A robot's main cable bundle has to be held fast at four places, three where it is 32.5 mm thick in a braided sleeve and one where it lies in a 32.2 mm conduit, so that its moving loops don't drag on the plugs. At each place the bundle's axis runs 25 mm above a flat seat that has room for 60 mm across the bundle and 24 mm along it, with two M4 threads 44 mm apart across the bundle. The clamp has to open, because the bundle is laid in with its plugs already on. The air is warm and oily, and the braid must not be cut. Four clamps a robot make 1200 a year.

With the split on the bundle's axis, both halves can be the same piece, so one mould serves all eight. PA6 stands oil and has no sharp metal edge against the braid.

Each half is 55 by 22 mm and 25 mm high. Its half bore is 31.7 mm across, 0.8 mm under the bundle, so closing the screws squeezes the braid and holds it.

A solid block this thick would sink and cool slowly. It is hollowed from the split face, leaving a 3 mm floor, 3 mm walls and a thin rib in the middle. The two end walls and that rib grip the bundle in three lines. A boss round each screw carries the clamping force down to the seat.

Pockets and screw holes open toward the split face with 1° draft, and the half-round bore opens the same way by its shape, so a plain two-plate mould releases the piece without slides.

The part in CadQuery (millimetres):

```python
"""Trunk clamp half."""

import math
import cadquery as cq

CLEAR = {3: 3.4, 4: 4.5, 5: 5.5, 6: 6.6, 8: 9, 10: 11, 12: 13.5, 16: 17.5, 20: 24}

TRUNK_SPAN = 44
TRUNK_D = 32.5
LENGTH, HEIGHT, WIDTH = 55, 25, 22
SCREW = 4
SCREWS = [(0, TRUNK_SPAN / 2), (0, -TRUNK_SPAN / 2)]

CLAMP_WALL, CLAMP_DRAFT, SQUEEZE = 3, 1, 0.8


def clamp_plan(inset=0):
    return cq.Sketch().rect(LENGTH - 2 * inset, WIDTH - 2 * inset).vertices().fillet(6 - inset)


def clamp_pockets():
    """They leave three ribs that squeeze the conduit, and a boss round each screw"""
    lean = HEIGHT * math.tan(math.radians(CLAMP_DRAFT))
    pockets = (
        cq.Workplane("YX", origin=(0, 0, HEIGHT))
        .placeSketch(clamp_plan(CLAMP_WALL))
        .extrude(HEIGHT - CLAMP_WALL, taper=CLAMP_DRAFT)
    )
    rib = (
        cq.Workplane("XZ")
        .polyline([(-1 - lean, 0), (1 + lean, 0), (1, HEIGHT), (-1, HEIGHT)])
        .close()
        .extrude(LENGTH / 2, both=True)
    )
    pockets = pockets.cut(rib)
    for x, y in SCREWS:
        boss = (
            cq.Workplane("XY", origin=(x, y, 0))
            .circle(SCREW + 0.5 + lean)
            .extrude(HEIGHT, taper=CLAMP_DRAFT)
        )
        pockets = pockets.cut(boss)
    return pockets


clamp = (
    cq.Workplane("YX", origin=(0, 0, HEIGHT))
    .placeSketch(clamp_plan())
    .extrude(HEIGHT, taper=CLAMP_DRAFT)
    .cut(clamp_pockets())
)

bore = (
    cq.Workplane("YZ", origin=(0, 0, HEIGHT))
    .circle((TRUNK_D - SQUEEZE) / 2)
    .extrude(WIDTH, both=True)
)
clamp = clamp.cut(bore)

for x, y in SCREWS:
    hole = (
        cq.Workplane("XY", origin=(x, y, 0))
        .circle(CLEAR[SCREW] / 2)
        .extrude(HEIGHT, taper=-CLAMP_DRAFT)
    )
    clamp = clamp.cut(hole)

result = clamp
```
